Inside a robot's sealed nose, one piece holds camera, laser pointer and lamps and tilts them together, 80 degrees up and down. Its tilt axis and the lens's middle are the datum. Bearings face each other 76 mm apart on the axis; 8 mm hollow pivots, each with a flat 3.4 mm from the axis, reach 9 mm inward from them and have a 1 mm collar. A curved pane lies at 25.5 mm radius. Its windows are 23 mm wide for the lens and 18 mm for the lamps, 28 mm to each side, and end 4 mm behind the axis. Two beams of the hull cross the nose from 8 mm behind the axis rearward, 20 mm above and below it. The camera is a 24 mm square board with screws 9.5 mm off its middle, in two opposite corners; its 14 mm lens stands 17 mm ahead of it, on a 15 mm square mount 6 mm deep. The pointer is 4 x 8 mm, with a 3 x 4 mm collimator in front. Each lamp board is 17 x 38 mm with screws 32 mm apart. At most 0.33 N·m reaches it from the servo. Wires leave through one pivot. 100 a year.

Light from the lamps would reflect off the pane into the lens, so walls have to stand between them. I make the middle a 36 mm long shroud of 20.5 mm radius, with a 23 mm bay for lens and pointer. The 6.5 mm baffles left on either side lie behind the solid bars between the windows.

The camera board sits 3 mm ahead of the axis, which puts the lens front at 20 mm, 5.5 mm from the pane at its centre. The lamp boards stand on rails at 7 mm.

The pointer lies beside the lens mount, 9.75 mm left of the lens's middle and 3.5 mm above it. Over the mount, at 11.5 mm, its beam would strike the shell behind the window past 74 degrees up, and at 80 degrees it would miss the opening by 2.6 mm. Sitting 8 mm lower brings the beam 8 / sin 80° = 8.1 mm forward there, so it passes 5.5 mm inside the opening's end. Sideways the room is tight: 0.25 mm from pointer to mount, where the bore opens into the mount's pocket by a narrow slit, and 0.25 mm from collimator to baffle. The camera board covers the pointer's back, so the pointer ends 3 mm ahead of the board and its leads leave through a groove round the board's edge. Its screw comes from above, with the head sunk in a notch, and clears the hull's beams by 0.9 mm as the piece tilts.

With pockets from front and rear, cross holes and a screw from above for the pointer, this would need a mould with several slides. At 100 a year I print it in PA12 powder, which also takes thread-forming screws in 1.7 mm holes.

The ends have D-shaped seats, 8 mm deep, so the pivots can't turn in them. A 9 mm passage through the baffles takes the wires to the pivot. The body is 74 mm long and fits between the collars.

The part in build123d (millimetres):

```python
"""Carrier. A shroud round the camera, two baffles, and two wings for the lamp boards."""

from build123d import *

BOND = 0.05
TAPPING_L, TAPPING_PILOT, TAPPING_DEPTH = 9.5, 1.7, 8.6  # the 2.2 mm screws in plastics
CARRIER_R, CARRIER_L, SHROUD_L, BAY_W = 20.5, 74, 36, 23
CAMERA_BOARD = 24
CAMERA_HOLE = 9.5
CAMERA_AHEAD = 3
LENS_D = 14
POINTER_AT = (9.75, 3.5)  # beside the lens mount, low enough for the beam to pass the window at 80 degrees up
POINTER_AHEAD = 13
POINTER_D = 4
POINTER_LEADS = (3, 2.4)  # depth and width of their groove
POINTER_SCREW_AHEAD, POINTER_NOTCH = 10.5, 5
LAMP_X = 28
LAMP_AHEAD = 7
LAMP_SCREW_Z = 16
PIVOT_D = 8
PIVOT_FLAT = 7.4
PIVOT_IN = 8
ON_BASE = (Align.CENTER, Align.CENTER, Align.MIN)
UNDER_BASE = (Align.CENTER, Align.CENTER, Align.MAX)
LEFT = (1, 0, 0)
BACK = (0, 1, 0)
AHEAD = (0, -1, 0)


def facing(point, way, x_way=None):
    """A place at point whose z axis runs along way."""
    return Location(Plane(origin=point, z_dir=way, x_dir=x_way))


POINTER_SCREW = Location((POINTER_AT[0], -POINTER_SCREW_AHEAD, POINTER_AT[1] + POINTER_D / 2 + TAPPING_L))

end = CARRIER_L / 2
with BuildPart() as carrier:
    Cylinder(CARRIER_R, SHROUD_L, rotation=(0, 90, 0))
    with Locations((0, -POINTER_AHEAD - 3, 0)):  # bay between the baffles
        Box(BAY_W, CARRIER_R, 2 * CARRIER_R, align=(Align.CENTER, Align.MAX, Align.CENTER), mode=Mode.SUBTRACT)
    with Locations((0, -CAMERA_AHEAD, 0)):  # the camera's pocket, open to the rear
        Box(SHROUD_L - 6, 2 * CARRIER_R, CAMERA_BOARD + 6, align=(Align.CENTER, Align.MIN, Align.CENTER), mode=Mode.SUBTRACT)
    with Locations((0, LAMP_AHEAD + 1, 0)):
        Box(SHROUD_L, CARRIER_R, 2 * CARRIER_R, align=(Align.CENTER, Align.MIN, Align.CENTER), mode=Mode.SUBTRACT)
    for s in (1, -1):
        with Locations(*[(s * (end + SHROUD_L / 2 - 2) / 2, -LAMP_AHEAD, z) for z in (LAMP_SCREW_Z, -LAMP_SCREW_Z)]):
            Box(end - SHROUD_L / 2 + 2, TAPPING_DEPTH + 1.4, 5, align=(Align.CENTER, Align.MIN, Align.CENTER))  # rails
        with Locations((s * (end - 1.5), -2.5, 0)):
            Box(3, 5, 2 * LAMP_SCREW_Z)
        with Locations(facing((s * end, 0, 0), (-s, 0, 0), BACK)):
            Cylinder(PIVOT_D / 2 + 1.8, PIVOT_IN, align=ON_BASE)
        with BuildSketch(facing((s * end, 0, 0), (-s, 0, 0), BACK)):  # D-shaped seat of the pivot
            Circle(PIVOT_D / 2 + BOND)
            with Locations((PIVOT_FLAT - PIVOT_D / 2 + BOND, 0)):
                Rectangle(2, PIVOT_D, align=(Align.MIN, Align.CENTER), mode=Mode.SUBTRACT)
        extrude(amount=PIVOT_IN, mode=Mode.SUBTRACT)
    with Locations((0, 2, 0)):  # the wires' way through the baffles
        Cylinder(4.5, SHROUD_L, rotation=(0, 90, 0), mode=Mode.SUBTRACT)
    with Locations(facing((0, -CAMERA_AHEAD, 0), BACK, LEFT)):
        Box(LENS_D + 1.6, LENS_D + 1.6, 6.5, align=UNDER_BASE, mode=Mode.SUBTRACT)
        Hole(LENS_D / 2 + 0.3, CARRIER_R)
        with Locations(*[(s * CAMERA_HOLE, s * CAMERA_HOLE) for s in (1, -1)]):
            Hole(TAPPING_PILOT / 2, TAPPING_DEPTH)
    with Locations(facing((POINTER_AT[0], -CAMERA_AHEAD, POINTER_AT[1]), BACK)):
        CounterBoreHole(1.6, POINTER_D / 2 + BOND, POINTER_AHEAD - CAMERA_AHEAD + 1, CARRIER_R)
    with Locations((POINTER_AT[0], -CAMERA_AHEAD, POINTER_AT[1])):  # its leads' way round the edge of the camera's board
        Box(SHROUD_L / 2 - 3 - POINTER_AT[0], *POINTER_LEADS, align=(Align.MIN, Align.MAX, Align.CENTER), mode=Mode.SUBTRACT)
    with Locations(POINTER_SCREW):  # it locks the pointer, from a notch in the shroud's top
        Hole(TAPPING_PILOT / 2, TAPPING_L + 0.5)
        with Locations((POINTER_NOTCH / 2, POINTER_NOTCH / 2)):
            Box(2 * POINTER_NOTCH, 2 * POINTER_NOTCH, POINTER_NOTCH + 1, align=(Align.MAX, Align.MAX, Align.MIN), mode=Mode.SUBTRACT)
    with Locations(*[facing((s * LAMP_X, -LAMP_AHEAD, z), AHEAD) for s in (1, -1) for z in (LAMP_SCREW_Z, -LAMP_SCREW_Z)]):
        Hole(TAPPING_PILOT / 2, TAPPING_DEPTH)

result = carrier.part
```
